This part holds a hand MIG torch against a saddle on a welding robot's bar. The torch has an insulating sleeve 35 mm across and 3.5 mm thick, with a 6.4 mm hole in its side, square to the clamping direction and at mid-height of the bar. Measured from the torch axis, the saddle's flat face lies 6 mm toward the robot; it is 52 mm wide and 28 mm high, with four M4 threads 8 mm deep at ±21 mm across and ±8.5 mm from mid-height. A sideways bump at the wire tip can tilt the torch with 7.7 N·m and twist it with 2.8 N·m before the mount gives way. The torch must come off for service and return to the same place; 800 a year, among spatter.

The torch must neither tilt nor turn, and friction alone is a poor guard against turning. So the clamp grips the sleeve over the bar's full 28 mm height, and an M6 screw through its side enters the sleeve's hole. At 17.5 mm radius it takes 2.8 / 0.0175 = 160 N. It is an M6 × 12 with a 1.6 mm washer under its head: past the clamp's 8.5 mm cheek it goes 12 − 1.6 − 8.5 = 1.9 mm into the sleeve's 3.5 mm wall. A longer screw, or this one without its washer, would reach through the insulation to the torch.

The 6.4 mm hole leaves this screw 0.2 mm of play each way, which alone would let the wire tip, 81 mm off the torch axis, land 0.2 × 81 / 17.5 = 0.9 mm to either side. The clamp could turn about the sleeve too: its 4.5 mm holes leave the M4 screws 0.25 mm each way at their heads, 18 mm from the axis, which is another 0.25 × 81 / 18 = 1.1 mm. So the clamp has a foot on the M6's side, 1 mm high, that stops on the saddle's face. At every fitting the M4 screws stay loose until the M6 is tight and the torch, its handle resting on the bar, has been turned so that its hole presses the M6 toward the robot and the foot onto the saddle. It is held there while the two M4 screws beside the foot are tightened, then the other two. Both plays are thus taken up the same way each time, and the wire tip comes back to its place.

The block is 41 × 52 × 28 mm with its foot. Its half-round seat runs out in 6 mm of straight side at the foot and 5 mm opposite, which leaves 1 mm to the saddle's face there, so the two M4 screws on that side squeeze the sleeve before the metal meets. They pull 42 mm from the foot and the sleeve lies 21 mm from it, so they press on it with about twice their own pull, as much as all four would without a foot.

The screws pass above and below the M6 thread. Their heads sit in 7.5 mm counterbores, 17 mm deep, whose floors lie just behind the seat. M4 × 30 screws then reach 6 mm into the bar.

All this is milled from a 6061-T6 block and drilled from back and side. It is tumbled and anodised.

The model, in FreeCAD:

```python
"""Torch clamp. The torch axis stands at x = 105, with the robot toward -x; the bar's mid-height is at z = -221."""

import FreeCAD as App
import Part
from FreeCAD import Vector

CLEARANCE = {2: 2.4, 2.5: 2.9, 3: 3.4, 4: 4.5, 5: 5.5, 6: 6.6, 8: 9}
M4_COUNTERBORE = 7.5
BAR_TOP = -207
BAR_H = 28
TORCH_X, SLEEVE_R = 105, 17.5
CLAMP_W = 52
SADDLE_END = 99
CLAMP_START = 100
CLAMP_END = 140
PINCH_SCREW, PINCH_Y, PINCH_Z, PINCH_SEAT, LOCK_SCREW = 4, 21, 8.5, 123, 6
BAR_MID = BAR_TOP - BAR_H / 2
PINCH_PLACES = [Vector(PINCH_SEAT, y, BAR_MID + z) for y in (-PINCH_Y, PINCH_Y) for z in (-PINCH_Z, PINCH_Z)]
LOCK_PLACE = Vector(TORCH_X, CLAMP_W / 2, BAR_MID)

outer = Part.makePolygon([
    Vector(TORCH_X, -SLEEVE_R, BAR_TOP),
    Vector(CLAMP_START, -SLEEVE_R, BAR_TOP),
    Vector(CLAMP_START, -CLAMP_W / 2, BAR_TOP),
    Vector(CLAMP_END, -CLAMP_W / 2, BAR_TOP),
    Vector(CLAMP_END, CLAMP_W / 2, BAR_TOP),
    Vector(SADDLE_END, CLAMP_W / 2, BAR_TOP),  # the foot beside the lock screw stops the clamp on the saddle
    Vector(SADDLE_END, SLEEVE_R, BAR_TOP),
    Vector(TORCH_X, SLEEVE_R, BAR_TOP),
])
sleeve = Part.Arc(
    Vector(TORCH_X, SLEEVE_R, BAR_TOP),
    Vector(TORCH_X + SLEEVE_R, 0, BAR_TOP),
    Vector(TORCH_X, -SLEEVE_R, BAR_TOP),
).toShape()
clamp = Part.Face(Part.Wire(outer.Edges + [sleeve])).extrude(Vector(0, 0, -BAR_H))

corners = [e for e in clamp.Edges
           if e.CenterOfMass.x > CLAMP_END - 0.01 and abs(e.Length - BAR_H) < 0.01]
clamp = clamp.makeFillet(2, corners)

for place in PINCH_PLACES:
    hole = Part.makeCylinder(CLEARANCE[PINCH_SCREW] / 2, CLAMP_END - SADDLE_END,
                             Vector(SADDLE_END, place.y, place.z), Vector(1, 0, 0))
    counterbore = Part.makeCylinder(M4_COUNTERBORE / 2, CLAMP_END - PINCH_SEAT, place, Vector(1, 0, 0))
    clamp = clamp.cut(hole).cut(counterbore)

clamp = clamp.cut(Part.makeCylinder(LOCK_SCREW / 2, CLAMP_W / 2, LOCK_PLACE, Vector(0, -1, 0)))

result = clamp
Part.show(result)
```
